- With this lever a finger trips a fused switch from the front when there is no supply.
- It turns a trip bar of 15.875 diameter that has two upright flats, 11 apart. Tripping takes 4.4 N m over 6°, anticlockwise from the front.
- Datum: the bar's axis, and the rear face of the mechanism's front plate. The flats begin at that face and run 43 to the rear.
- The panel's face is 58.9 in front of the datum. The lever's end should stand 16 in front of the panel.
- On the way it passes slots that are 20 high, from 25 to 5 below the axis. Their usable width lies between 96.5 and 102.5 to the right of it.
- The front plate ends 16 below the axis, with a notch above the lever's path.
- Damp indoor air; 200 a year.

The finger pushes up far in front of the bar and 98.5 beside it, so I need an arm that goes sideways and then forward. One piece of 3.04 mm S235, laser-cut and folded once, does both. It is zinc-plated.

At that distance the finger needs 4.4 / 0.0985 = 45 N and lifts by about 10 mm. The front tongue is 7 high: 7 and 10 fit into the slots of 20, while the arm's full 14 would not. At rest the arm passes under the front plate, and it rises into the notch.

The finger also twists the flat arm, since it pushes 77 in front of it. That is the hardest case: 45 x 77 / (0.29 x 14 x 3.04²) = 92 MPa of shear, which mild steel bears.

The hub is 30 across. Its hole follows the bar's round sides and flats with 0.05 of play, so the flats carry the torque. The twist of 45 x 77 = 3.5 N m reaches the hub too, and in its play a hub only 3.04 thick would tilt by 1.9°, which is 2.5 at the lever's end. So the glue bears load as well as keeping the lever in place: 3465 / 15.9 = 218 N on each round side of 12 x 3.04, or 6 MPa of shear. It must be a structural epoxy, which bears over twice that, and fill the play all round on degreased faces. The bar is pultruded GRP, so the skin of its round sides is sanded off there first.

The part in build123d (millimetres):

```python
"""Trip lever. Its end stands 16 in front of the panel. A finger lifts it with 45 N, and opens the switch without any supply.

The origin is on the bar's axis, at the lever's rear face, 4 behind the datum. x points right, y up and z to the front.
"""

from math import copysign
from build123d import *

CUT = Mode.SUBTRACT
T = 1.9  # 2 mm sheet
MEDIUM = 3.04
THICK = 4.76
DOOR_DEPTH = 25
FACE_Y = -T - DOOR_DEPTH
FLAP_T = 8
TRIP_D = 15.875
TRIP_FLATS = 11
HAND_TRIP_X, HAND_TRIP_Y, HAND_TRIP_Z, HAND_TRIP_H, HAND_TRIP_TIP = 98.5, 36, -24, 14, FACE_Y - FLAP_T - 8  # in the product's axes: x right and z up from the trip bar, y to the rear, with the datum at 32


def front(y):
    """The XZ plane at y. It extrudes toward -y, which is down here."""
    return Plane.XZ.offset(-y)


def pad(plane, u0, u1, v0, v1, radius, amount, mode=Mode.ADD, draft=0):
    """A rectangle with round corners, extruded."""
    with BuildSketch(plane) as outline:
        with Locations(((u0 + u1) / 2, (v0 + v1) / 2)):
            RectangleRounded(u1 - u0, v1 - v0, radius)
    extrude(outline.sketch, abs(amount), dir=plane.z_dir * copysign(1, amount), taper=draft, mode=mode)


def bent(plane, line, thickness, amount, radius=None):
    """A strip bent along its middle line. The inside radius is one thickness, unless it is given or follows a corner's place."""
    radii = [p[2] if len(p) > 2 else radius or thickness for p in line]
    line = [Vector(p[:2]) for p in line]
    ways = [(b - a).normalized() for a, b in zip(line, line[1:])]
    lefts = [Vector(-w.Y, w.X) for w in (ways[0], *ways, ways[-1])]
    mitres = [(a + b) * (thickness / 2 / (1 + a.dot(b))) for a, b in zip(lefts, lefts[1:])]
    sides = {s: [p + m * s for p, m in zip(line, mitres)] for s in (1, -1)}
    with BuildSketch(plane) as section:
        Polygon(*sides[-1], *sides[1][::-1], align=None)
        for k in range(1, len(line) - 1):
            for s in sides:
                inside = ways[k - 1].cross(ways[k]).Z * s > 0
                fillet(section.vertices().sort_by_distance(sides[s][k])[0], radii[k] + thickness * (not inside))
    extrude(section.sketch, amount, dir=plane.z_dir)


def trip_bar_hole():
    with BuildSketch() as hole:
        Circle(TRIP_D / 2 + 0.05)
        Rectangle(TRIP_FLATS + 0.1, 2 * TRIP_D, mode=Mode.INTERSECT)
    extrude(hole.sketch, THICK, mode=CUT)


low, high, fore, tip = HAND_TRIP_Z - HAND_TRIP_H / 2, HAND_TRIP_Z + HAND_TRIP_H / 2, HAND_TRIP_Y - 3, HAND_TRIP_Y - HAND_TRIP_TIP
with BuildPart() as lever:
    with BuildSketch():
        Circle(15)
        Polygon((0, 0), (-9, -11), (20, low), (45, low), (45, high), (35, high), (10, 10), align=None)
    extrude(amount=MEDIUM)
    bent(front(high), [(40, MEDIUM / 2), (HAND_TRIP_X, MEDIUM / 2), (HAND_TRIP_X, fore)], MEDIUM, HAND_TRIP_H)
    pad(Plane.YZ.offset(HAND_TRIP_X - MEDIUM / 2), HAND_TRIP_Z, high, fore - 10, tip, 2, MEDIUM)
    trip_bar_hole()

result = lever.part
```
